- Sealed base of a 7.9 kg robotic mower, IP44; 8,000 a year.
- Datum: ground under the blade axis; x across, y along, z up.
- Four axle carriers: 32 mm spigots along x, flanges at x ±127, y ±84.5, z 80; screws on 50 mm circles.
- Below, at z 52: heat sink with 57 mm hat, screws (±44, ±18); guard, screws on radius 112 at 0, 75, 105, 180, 255 and 285° from +x; sensors, 8 mm stems at (±78, ±134), (0, ±155); 12 mm fuse holder (30, 147).
- Inside: battery 132 × 70 × 58, centre y 68, base z 58; strap (±80, 57) and board (±62, −83 ±34), both z 101.5; gearmotor brackets z 63, (±75, −84.5 ±32); contacts z 60.5, (±84, 84.5 ±10).
- Lid on top, screws (±126.5, 0 and ±114) into ears at z 103; shell screws pass up at (±101, ±115), (±86, 0), where the lid's underside is at z 122.8 and 107.8.
- Loads: 120 N lift, 3.7 N m per gearmotor.

Everything bolts to this piece and water must stay out, so I make it one injection moulding in glass-filled polypropylene, which is stiff and takes up hardly any water. The wall is 3.5 mm.

The plan is 240 × 340 mm, with bowed ends that give the outermost sensors a floor. Collars 40 mm across stand out from the side walls to meet the carriers. They lie across the mould's opening direction, so four slides form them.

Screws for heat sink and guard go into blind bosses, so they don't pierce the dry room. The shell's screws do pass through, in tunnels that rise to the lid and end in an O-ring seat. The tall towers for board and strap are cored from below, which avoids thick lumps that would sink.

Thin ribs stiffen the floor, and corner ribs locate the battery. Pegs locate the gearmotor brackets before their screws go in.

The part in FreeCAD (millimetres):

```python
"""Tub."""

import math
import FreeCAD as App
import Part
from FreeCAD import Vector

axle_y, axle_z = 84.5, 80
sides = (1, -1)
corners = [(sx, sy) for sy in (-1, 1) for sx in sides]  # signs of x and y; the front pair, at -y, comes first
tub_half, tub_apex, tub_corner_y, tub_corner_r = 120, 170, 124, 16
tub_z, ear_z, rim_z, tub_wall = 52, 103, 106, 3.5
floor_z = tub_z + tub_wall
lid_wall = 3.2
deck_z = 126
ear_places = [(sx * 126.5, y) for sx in sides for y in (-114, 0, 114)]
corner_screws = [(sx * 101, sy * 115) for sx, sy in corners]
middle_screws = [(sx * 86, 0) for sx in sides]
well_z = 111
isolator_place = (30, 147)
isolator_d = 12
tower_z, boss_z, wiper_z = 101.5, 63, 60.5
pilot = {2.9: 2.3, 3.5: 2.8, 4.2: 3.3}  # holes for thread-forming screws
groove_deep = 1.15
groove_wide = 2
carrier_x = 127
carrier_d = 32
carrier_bolts = 50
carrier_play = 0.15
motor_x = 91
gearmotor_d = 36
bracket_thick = 2
bracket_screw = (75, 32)
bracket_peg_x, bracket_peg_d = 83, 3
wiper_screw = (84, 10)
cutter_z = 65
sink_hat_d = 57
sink_screws = [(sx * 44, sy * 18) for sx, sy in corners]
guard_screw_r, guard_screw_angles = 112, (0, 75, 105, 180, 255, 285)
sensor_places = [(sx * 78, sy * 134, 90 + sx * 90) for sx, sy in corners] + [(0, sy * 155, -sy * 90) for sy in (-1, 1)]  # x, y, heading of the board
stem_d = 8
sensor_boss_z, jam_nut_high = 59, 2.7
sensor_board_z = sensor_boss_z + jam_nut_high
sensor_peg = 25
gland_d, gland_deep = 10.4, 2.1  # for an O-ring on the electrode's stem
battery_size, battery_y, battery_z = (132, 70, 58), 68, 58  # 21 cells 18650
strap_x = 80
strap_y = 57
main_board_y = -83
main_board_holes = (124, 68)
main_board_screws = [(sx * main_board_holes[0] / 2, main_board_y + sy * main_board_holes[1] / 2) for sx, sy in corners]
strap_screws = [(sx * strap_x, strap_y) for sx in sides]
bracket_screws = [(sx * bracket_screw[0], -axle_y + sy * bracket_screw[1]) for sx, sy in corners]
bracket_pegs = [(math.copysign(bracket_peg_x, x), y) for x, y in bracket_screws]
wiper_screws = [(sx * wiper_screw[0], axle_y + sy * wiper_screw[1]) for sx, sy in corners]


def sin(angle):
    return math.sin(math.radians(angle))


def cos(angle):
    return math.cos(math.radians(angle))


def tan(angle):
    return math.tan(math.radians(angle))


def polar(r, angles):
    return [(r * cos(angle), r * sin(angle)) for angle in angles]


def at(places, *shapes):
    """Copies of the shapes at each place (x, y)."""
    return [shape.translated(Vector(x, y, 0)) for x, y in places for shape in shapes]


def pin(d, z0, z1, draft=0.0):
    """A round boss or hole, d across at z0, that widens by its draft toward z1."""
    high = abs(z1 - z0)
    far = d + 2 * high * tan(draft)
    base = Vector(0, 0, min(z0, z1))
    if draft:
        r0, r1 = (d / 2, far / 2) if z0 < z1 else (far / 2, d / 2)
        shape = Part.makeCone(r0, r1, high, base)
    else:
        shape = Part.makeCylinder(d / 2, high, base)
    return shape.rotated(Vector(0, 0, 0), Vector(0, 0, 1), 90)


def block(long, wide, z0, z1, lean):
    """A rectangular block, long by wide at z0, that narrows by lean toward z1."""
    high = abs(z1 - z0)
    x, y, inset = long / 2, wide / 2, high * tan(lean)
    shape = Part.makeWedge(-x, 0, -y, -y + inset, -x + inset, x, high, y, y - inset, x - inset)
    shape = shape.rotated(Vector(0, 0, 0), Vector(1, 0, 0), 90 if z1 > z0 else -90)
    return shape.translated(Vector(0, 0, z0))


def square_of(circle):
    """Four places on a bolt circle, at 45 degrees."""
    return [(sx * circle / 2 * cos(45), sy * circle / 2 * sin(45)) for sx, sy in corners]


def tub_plan(grow, z=0):
    """Straight sides between two arcs."""
    sag = tub_apex - tub_corner_y
    r = (tub_half**2 + sag**2) / (2 * sag)
    # Centre of the corner's round, its radius, and the angle where it meets the arc
    x = tub_half - tub_corner_r
    rise = math.sqrt((r - tub_corner_r) ** 2 - x**2)
    y = tub_apex - r + rise
    corner_r = tub_corner_r + grow
    angle = math.degrees(math.atan2(rise, x))
    side, middle, end = [(x + corner_r * cos(a), y + corner_r * sin(a)) for a in (0, angle / 2, angle)]
    points = [(side[0], -side[1]), side, middle, end, (0, tub_apex + grow), (-end[0], end[1]), (-middle[0], middle[1]), (-side[0], side[1])]
    edges = []
    for s in sides:
        p = [Vector(s * px, s * py, z) for px, py in points]
        edges += [Part.LineSegment(p[0], p[1]), Part.Arc(p[1], p[2], p[3]), Part.Arc(p[3], p[4], p[5]), Part.Arc(p[5], p[6], p[7])]
    return Part.Wire([edge.toShape() for edge in edges])


def dish(grow, z0, z1, lean, edge):
    """The tub's plan from z0 to z1, narrowing by lean, with its far edge rounded."""
    far = grow - abs(z1 - z0) * tan(lean)
    solid = Part.makeLoft([tub_plan(grow, z0), tub_plan(far, z1)], True, True)
    return solid.makeFillet(edge, [e for e in solid.Edges if abs(e.CenterOfMass.z - z1) < 0.01])


def tub_room():
    return dish(-tub_wall, rim_z, floor_z, 1, 1.5)


def ribs(lines, high, lean=1, thick=2):
    solids = []
    for a, b in lines:
        run = Vector(*b) - Vector(*a)
        rib = block(run.Length + thick, thick, floor_z - 0.5, floor_z - 0.5 + high, lean)
        rib = rib.rotated(Vector(0, 0, 0), Vector(0, 0, 1), math.degrees(math.atan2(run.y, run.x)))
        solids.append(rib.translated((Vector(*a) + Vector(*b)) * 0.5))
    return solids


def cradle_plan(inset, z):
    """Two ribs that meet at the origin; their inner corner gets rounder with the inset."""
    start_r = 0.01
    a, b, c = 1 - inset, 15 - inset, 1 + start_r
    m = c - (inset + start_r) * cos(45)
    p = [Vector(x, y, z) for x, y in ((c, a), (b, a), (b, -a), (-a, -a), (-a, b), (a, b), (a, c))]
    return Part.Wire(Part.makePolygon(p).Edges + [Part.Arc(p[-1], Vector(m, m, z), p[0]).toShape()])


def boss(d, top):
    """Stands on the tub's floor, with draft and a rounded root."""
    root, r = 1.2, d / 2 + (top - floor_z) * tan(1)
    x, z = r - root * tan(1) + root / cos(1), floor_z + root  # centre of the root's round
    upper, middle, lower = [Vector(x + root * cos(a), 0, z + root * sin(a)) for a in (181, 225.5, 270)]
    foot = [(r + root + 0.2, floor_z), (r + root + 0.2, floor_z - 1), (0, floor_z - 1), (0, top), (d / 2, top)]
    outline = Part.makePolygon([lower] + [Vector(px, 0, pz) for px, pz in foot] + [upper])
    section = Part.Wire(outline.Edges + [Part.Arc(upper, middle, lower).toShape()])
    return Part.Face(section).revolve(Vector(0, 0, 0), Vector(0, 0, 1), 360)


def on_axle(x, sx, y=0, z=axle_z):
    """A place on a cross axis; y points up, and z inward."""
    turn = App.Rotation(Vector(0, -sx, 0), Vector(0, 0, 1), Vector(-sx, 0, 0), "ZXY")
    return App.Placement(Vector(sx * x, y, z), turn)


def at_seats(shapes):
    return [shape.transformed(seat.toMatrix()) for seat in seats for shape in shapes]


towers = ((main_board_screws, 2.9), (strap_screws, 3.5))
tunnels = ((corner_screws, deck_z - lid_wall), (middle_screws, well_z - lid_wall))
guard_screws = polar(guard_screw_r, guard_screw_angles)
under_screws = ((sink_screws, 66), (guard_screws, 62))  # with the tops of their bosses

outside, room = dish(0, ear_z, tub_z, 1, 4), tub_room()
tongue = Part.Face(tub_plan(0, ear_z)).extrude(Vector(0, 0, rim_z - ear_z))
seats = [on_axle(carrier_x, sx, sy * axle_y) for sx, sy in corners]
cradle_x, cradle_y = battery_size[0] / 2 + 1.3, battery_size[1] / 2 + 1.3
tub = outside.fuse(tongue)

# collars and bosses for the bearing carriers
tub = tub.fuse(at_seats([pin(carrier_d + 8, 0, 9, 1)] + at(square_of(carrier_bolts), pin(7, 0, 9, 1))))

# ears for the lid's screws
ears = at(ear_places, pin(7.4, ear_z, ear_z - 12, -1))
ears += at([(math.copysign(tub_half + 1, x), y) for x, y in ear_places], block(8, 2.6, ear_z, ear_z - 12, 1))
tub = tub.fuse(ears).cut(room).removeSplitter()

# Ribs: a grid on the floor, corners for the battery, buttresses at the side walls
grid = [((-70, y), (70, y)) for y in (-100, -70, 46, 86)] + [((x, -100), (x, 112)) for x in (-44, 44)]
grid += [((-tub_half + 2, y), (tub_half - 2, y)) for y in (-18, 18)] + [((0, -122), (0, 122))]
grid += [((x, y), (x + a * cos(h) - b * sin(h), y + a * sin(h) + b * cos(h))) for x, y, h in sensor_places for a, b in ((0, 14), (0, -14), (-11, 0))]
tub = tub.fuse(ribs(grid, battery_z - floor_z + 0.5))
corner = Part.makeLoft([cradle_plan(0, floor_z - 0.5), cradle_plan(13 * tan(1), floor_z - 0.5 + 13)], True, True)
cradle = []
for sx, sy in corners:
    heading = math.degrees(math.atan2(-sy, -sx)) - 45
    cradle.append(corner.rotated(Vector(0, 0, 0), Vector(0, 0, 1), heading).translated(Vector(sx * cradle_x, battery_y + sy * cradle_y, 0)))
tub = tub.fuse(cradle)
tub = tub.fuse(ribs([((sx * (tub_half - 8), y), (sx * (tub_half - 3.5), y)) for sx in sides for y in (-52, -18, 18, 52)], 44, 0.6, 2.4))

# Beams round the blade motor, a wall between it and the battery, and rests for the brackets' feet and the gearmotors' tails
beams = [((-motor_x, y), (motor_x, y)) for y in (-18, 18)] + [((x, -60), (x, 18)) for x in (-44, 44)]
saddles = [((sx * 25, -100), (sx * 25, -70)) for sx in sides]
tub = tub.fuse(ribs(beams + saddles, 15, 0.6, 2.4))
tub = tub.fuse(ribs([((-34, sink_hat_d / 2 + 2.2), (34, sink_hat_d / 2 + 2.2))], 48, 0.6, 2.4))
tub = tub.fuse(ribs([((x, y), (math.copysign(motor_x - 4, x), y)) for x, y in bracket_screws], boss_z - floor_z + 0.5, 1, 2.4))
tub = tub.removeSplitter()
tub = tub.cut(Part.makeCylinder(gearmotor_d / 2 + 0.1, 60, Vector(-30, -axle_y, axle_z), Vector(1, 0, 0)))

# Openings for the heat sink and the isolator, each with an O-ring in its mouth, and blind bosses for the sink and the guard
tub = tub.fuse(boss(sink_hat_d + 5.4, cutter_z - 1))
tub = tub.cut(pin(sink_hat_d + 0.2, floor_z, floor_z + 16, 0.6))
for place, d in (((0, 0), sink_hat_d), (isolator_place, isolator_d)):
    tub = tub.cut(at([place], pin(d + 0.2, tub_z, floor_z)))
    tub = tub.cut(at([place], pin(d + 2 * groove_wide, tub_z, tub_z + groove_deep)))
for places, top in under_screws:
    tub = tub.fuse(at(places, boss(7.4, top)))
    tub = tub.cut(at(places, pin(pilot[3.5] + 0.1, tub_z, top - 2, -0.5)))

for places, top in tunnels:  # for the shell's screws, each with an O-ring at its top
    tub = tub.fuse(at(places, boss(13, top)))
    tub = tub.cut(at(places, pin(9, top - 4, tub_z, 1)))
    tub = tub.cut(at(places, pin(4.6, top - 4, top)))
    tub = tub.cut(at(places, pin(9.4, top - groove_deep, top)))
for places, d in towers:  # cored from below
    tub = tub.fuse(at(places, boss(11, tower_z - 10)))
    tub = tub.fuse(at(places, pin(2 * d + 0.4, tower_z, tower_z - 10, 1)))
    tub = tub.cut(at(places, pin(6.2, tower_z - 12.5, tub_z, 1), pin(pilot[d], tower_z - 9, tower_z)))
for places, d, top, depth in ((bracket_screws, 3.5, boss_z, 8.5), (wiper_screws, 2.9, wiper_z, 6.8)):
    tub = tub.fuse(at(places, boss(2 * d + 0.4, top)))
    tub = tub.cut(at(places, pin(pilot[d], top - depth, top)))

tub = tub.fuse(at(bracket_pegs, boss(5, boss_z)))
tub = tub.fuse(at(bracket_pegs, pin(bracket_peg_d, boss_z, boss_z + bracket_thick)))
tub = tub.fuse(at(bracket_pegs, pin(bracket_peg_d, boss_z + bracket_thick, boss_z + bracket_thick + 1, -25)))

sensor_spots = [(x, y) for x, y, heading in sensor_places]
sensor_pegs = [(x + sensor_peg * cos(heading), y + sensor_peg * sin(heading)) for x, y, heading in sensor_places]
tub = tub.fuse(at(sensor_spots, boss(13, sensor_boss_z)))
tub = tub.cut(at(sensor_spots, pin(stem_d + 0.2, sensor_boss_z - 1.7, tub_z, 1)))
tub = tub.cut(at(sensor_spots, pin(5.5, tub_z, sensor_boss_z)))
tub = tub.cut(at(sensor_spots, pin(gland_d, tub_z, tub_z + gland_deep)))
tub = tub.fuse(at(sensor_pegs, boss(4, sensor_board_z)))
tub = tub.fuse(at(sensor_pegs, pin(2.3, sensor_board_z, sensor_board_z + 2.5)))

tub = tub.cut(at(ear_places, pin(pilot[3.5], ear_z - 10, ear_z)))
tub = tub.cut(at_seats([pin(carrier_d + carrier_play, 0, 12, -0.5)]))
tub = tub.cut(at_seats([pin(carrier_d + 2 * groove_wide, 0, groove_deep)]))
tub = tub.cut(at_seats(at(square_of(carrier_bolts), pin(pilot[3.5], 0, 9.2))))

result = tub.removeSplitter()
Part.show(result)
```
